Behind the brush mouth of a robot vacuum, something must wipe the floor and hold fine dirt where the brush can take it. The mouth is 171 mm long, and a flat strip of the brush guard, 5 mm wide, runs along its rear edge; in work this strip leans 7°, so that it stands 2.1 mm above a hard floor at the mouth and 1.5 mm at its rear edge. The wiper must touch the floor along the whole mouth without lifting the brush, stand up to grit, damp and sill edges, and be made 300,000 times a year.

The section is the same along the whole mouth, so the lip is an extruded TPE profile, cut to 171 mm. It needs no mould.

Its blade stands 2.1 mm high, so that brush and blade meet a hard floor together, at a lean of 6.8°. A blade of 2.3 mm would be too tall. With the strip leaning 7° its tip would reach 0.15 mm below the floor's level at its front edge and 0.34 at its rear, but it couldn't give way by that much. Brush and guard swing on one pivot, and their weight presses the lip down with only about 0.9 N. To let the brush down to the floor, the tip would have to be squeezed by 0.1 mm on average, which in a soft TPE of 2 MPa takes 2 × 171 × 1.6 × 0.1 / 2.3 = 24 N. So the taller blade would carry the brush, and hold it about 0.1 mm off a hard floor.

The blade's front is square to the strip and flush with the mouth's edge, so swept dirt finds no ledge to rest on. The blade is 2.4 mm thick at its root and 1.6 at the tip. Being so short and stout, it wipes without folding under.

Behind it a foot 0.8 mm thick widens the base to the full 5 mm for glue. Even at the full 7°, with the strip's rear edge only 1.5 mm above the floor, the thin foot still clears by 0.7 mm.

The model, in build123d:

```python
"""Guard lip. A rubber profile that wipes the floor behind the brush.

It is drawn floor side up: z points from the strip's face to the floor, and y from the mouth's rear edge to the robot's rear. x = 0 is the robot's middle, not the lip's.
"""

from build123d import *

MOUTH_X = (-81, 90)
LIP_W, LIP_H = 5, 2.1  # a taller blade would hold the brush off the floor


def polygon(points, corner=0, inset=0):
    area = sum(a[0] * b[1] - a[1] * b[0] for a, b in zip(points, [*points[1:], points[0]]))
    with BuildSketch() as outline:
        Polygon(*(points if area > 0 else points[::-1]), align=None)
        if inset:
            offset(amount=-inset, kind=Kind.INTERSECTION)
        if corner:
            fillet(outline.vertices(), corner)
    return outline.sketch


def along_x(outline, x0, x1):
    """An outline drawn in y and z, run from x0 to x1."""
    return Solid.extrude(outline.face().moved(Plane.YZ.offset(x0).location), (x1 - x0, 0, 0))


LIP_SECTION = [(0, 0), (LIP_W, 0), (LIP_W, 0.8), (2.4, 0.8), (1.6, LIP_H), (0, LIP_H)]

with BuildPart() as lip:
    add(along_x(polygon(LIP_SECTION), *MOUTH_X))

result = lip.part
```
